- Carries a motorized valve module on a chromatograph's deck.
- Datum: the line through the deck's two M4 threads, 69.6 mm apart. Heights count from the deck.
- Deck slot: 60 mm wide, 145 mm ahead; it must hold the front edge down.
- Valve housing: lowered in from above. Its two ears lie 25 mm either side of the centre line, 44 mm up, from 109.1 to 140.8 mm ahead, with an M3 thread in each end face.
- Motor: 42.3 mm square, on the same axis, close behind the ears.
- Driver board: four 3.2 mm holes, 0.2 mm behind and 56.8 mm ahead of the datum, 24.5 mm either side; underside 6 mm up.
- Load: a module of 0.9 kg, and 1.5 N m about the valve's axis when the user tightens its nut.
- Solvent may drip from 162 mm ahead onwards.
- Width: 90 mm at most. 3,000 a year.

One folded sheet can reach the deck, the board and the raised ears. At 3,000 a year, laser and brake need no dedicated tool, and every bend has the same 1 mm inside radius. Galvanised steel, 1.2 mm thick, needs no later coating.

The nut's torque loads the ears with 1,500 / 50 = 30 N, up on one side and down on the other. Each ear sits between two tabs 31.7 mm apart, which take this force edgewise. The tower beside them, 29.7 mm long, bends with 30 × 8.7 = 261 N mm, about 37 MPa. The tabs' tips stand 43 mm apart, so the motor passes with 0.35 mm each side.

Flanges 11.3 mm high stiffen the floor. Reliefs 2 mm wide separate them from the flat screw ears.

The lip is 58.4 mm wide and bent down by 60°, so it leans forward under the slot's edge; a vertical one could lift out. Its front corner lies only 2.07 mm below the deck's top, so it can't hook a deck of 2 mm or more; the brief doesn't give the deck's thickness, which must be known before the lip is made. The M4 slots are 8 mm long and allow 2 mm each way. Clinched standoffs carry the board, their heads flush underneath.

The part in CadQuery (millimetres):

```python
"""Bracket. x runs forward from its rear edge, 6.2 mm behind the datum; z counts up from the deck."""

from math import cos, radians, sin
import cadquery as cq

M3_CLEAR = 3.4
SHEET, BEND_R = 1.2, 1
BEND = SHEET + BEND_R
BRACKET_L, BRACKET_W = 149.3, 68.6
FLAT_Y = BRACKET_W / 2 - BEND
EAR_L, EAR_SPAN, CORNER = 18.8, 79.4, 2
SLOT_L, SLOT_W, SLOT_X, SLOT_SPAN = 8, 5, 6.2, 69.6  # for the host's M4 screws
RELIEF_W, RELIEF_Y = 2, 31.5
FLANGE_H, TOWER_H, TAB_Z, TAB_Y = 11.3, 48.3, 28, 21.5
LIP_W, LIP_LEG, LIP_ANGLE = 58.4, 2.5, 60
HOUSING_X, AXIS_H = 115.3, 44
STANDOFF_AF = 6.4
STANDOFF_HEAD, STANDOFF_NECK = 0.5, 4.2
BOARD_X = 34.5
BOARD_HOLES = [(x, y) for x in (-28.5, 28.5) for y in (-24.5, 24.5)]
BOSS_L = 31.7
EAR_Y = 25


def polar(r, angle):
    return r * cos(radians(angle)), r * sin(radians(angle))


def fold_section(plane, leg, angle=90):
    """The sheet leaves the origin along x, turns up by the angle and runs on for the leg's length."""
    def on_bend(r, turn):
        x, y = polar(r, turn - 90)
        return x, y + BEND

    way = polar(leg, angle)
    inner = on_bend(BEND_R, angle)
    return (
        cq.Workplane(plane)
        .moveTo(0, 0)
        .threePointArc(on_bend(BEND, angle / 2), on_bend(BEND, angle))
        .line(*way)
        .lineTo(inner[0] + way[0], inner[1] + way[1])
        .lineTo(*inner)
        .threePointArc(on_bend(BEND_R, angle / 2), (0, SHEET))
        .close()
    )


TOWER_FROM, TOWER_TO = HOUSING_X + BEND_R, HOUSING_X + BOSS_L - BEND_R
FLANGE_FROM = EAR_L + RELIEF_W
EAR_OUTLINE = [(FLANGE_FROM, RELIEF_Y), (EAR_L, RELIEF_Y), (EAR_L, EAR_SPAN / 2 - CORNER), (EAR_L - CORNER, EAR_SPAN / 2),
               (CORNER, EAR_SPAN / 2), (0, EAR_SPAN / 2 - CORNER)]
STANDOFFS = [(BOARD_X + x, y) for x, y in BOARD_HOLES]

bracket = (
    cq.Workplane("XY")
    .polyline([(0, 0), (BRACKET_L, 0), (BRACKET_L, LIP_W / 2), (TOWER_TO, LIP_W / 2), (TOWER_TO, FLAT_Y),
               (FLANGE_FROM, FLAT_Y), *EAR_OUTLINE])
    .close()
    .moveTo(SLOT_X, SLOT_SPAN / 2)
    .slot2D(SLOT_L, SLOT_W)
    .extrude(SHEET)
)

# side flange and tower
flange_plane = cq.Plane(origin=(FLANGE_FROM, FLAT_Y, 0), xDir=(0, 1, 0), normal=(1, 0, 0))
bracket = bracket.union(fold_section(flange_plane, TOWER_H - BEND).extrude(TOWER_TO - FLANGE_FROM))
bracket = bracket.cut(
    cq.Workplane("XZ")
    .polyline([(FLANGE_FROM, FLANGE_H - CORNER), (FLANGE_FROM + CORNER, FLANGE_H), (TOWER_FROM, FLANGE_H),
               (TOWER_FROM, TOWER_H), (FLANGE_FROM, TOWER_H)])
    .close()
    .extrude(BRACKET_W, both=True)
)

for x, way, z in ((TOWER_FROM, -1, TAB_Z), (TOWER_TO, 1, TOWER_H)):  # tabs at both ends of the housing's ear
    tab_plane = cq.Plane(origin=(x, BRACKET_W / 2, z), xDir=(way, 0, 0), normal=(0, 0, -way))
    bracket = bracket.union(fold_section(tab_plane, FLAT_Y - TAB_Y).extrude(TOWER_H - TAB_Z))
bracket = bracket.cut(
    cq.Workplane("YZ").moveTo(EAR_Y, AXIS_H).circle(M3_CLEAR / 2).extrude(BRACKET_L)
)

# front lip
lip_plane = cq.Plane(origin=(BRACKET_L, 0, SHEET), xDir=(1, 0, 0), normal=(0, 1, 0))
bracket = bracket.union(fold_section(lip_plane, LIP_LEG, LIP_ANGLE).extrude(LIP_W / 2))

bracket = bracket.mirror("XZ", union=True)

# drawn as clinched: each standoff's head sinks in and drives the sheet into its neck; the laser cuts 5.4 mm holes for the barrels
standoffs = cq.Workplane("XY").pushPoints(STANDOFFS)
bracket = (
    bracket
    .cut(standoffs.circle(STANDOFF_NECK / 2).extrude(SHEET))
    .cut(standoffs.polygon(6, STANDOFF_AF / cos(radians(30))).extrude(STANDOFF_HEAD, combine=False))
)

result = bracket
```
